A sealed electronics enclosure, 236 mm wide, 176 mm long and about 1 kg, rides low in the front of a robot's frame and needs something to stand on. Measured back from the frame's front, two cross tubes with level tops lie at 4 to 24 mm and 135 to 155 mm; the support is welded to them. Two cage tubes rise 20 mm above that level with facing sides at 20 and 200 mm, so they already stop the box fore and aft, but nothing stops it sideways. A strap ties it to the frame's front posts. The frame's posts stand at the ends of the cage tubes, with 240 mm clear between them. Greenhouse drips must not collect under the box, and ten supports are made each year.

Only sideways location and a dry seat are missing, so a shallow folded tray is enough: 1 mm DC01, laser-cut, with two lips 16 mm high. Outside it is 240 mm wide, flush with the posts' inner sides; they stand beyond its ends, so it need not squeeze between them. Inside that leaves 238 mm, or 1 mm of play each side of the enclosure. The ends stay open, because the cage tubes stop the box there; 178 mm of length fits between them.

Two 84 mm holes let water out. They lie between the two cross tubes, so no tube closes them and the welds keep full metal.

Even at three times its weight the box presses with only 30 N, spread over the sheet, so 1 mm is ample. Steel lets it be welded and coated with the frame.

The part in CadQuery (millimetres):

```python
"""Box floor. The origin is the middle of its underside, on the cross tubes' tops and 109 mm behind the frame's front; y runs to the rear."""

import cadquery as cq

FLOOR_T, FLOOR_W, FLOOR_L, FLOOR_LIP = 1, 240, 178, 16  # under the control box


def make_box_floor():
    r = FLOOR_T  # inside radius of the bends
    inside = (
        cq.Workplane("XY", origin=(0, 0, FLOOR_T))
        .box(FLOOR_W - 2 * FLOOR_T, FLOOR_L, FLOOR_LIP - FLOOR_T, centered=(True, True, False))
        .edges("|Y and <Z")
        .fillet(r)
    )
    drains = cq.Workplane("XY").pushPoints([(-55, -22), (55, -22)]).circle(84 / 2).extrude(FLOOR_T)
    return (
        cq.Workplane("XY")
        .box(FLOOR_W, FLOOR_L, FLOOR_LIP, centered=(True, True, False))
        .edges("|Y and <Z")
        .fillet(r + FLOOR_T)
        .cut(inside)
        .cut(drains)
    )


result = make_box_floor()
```
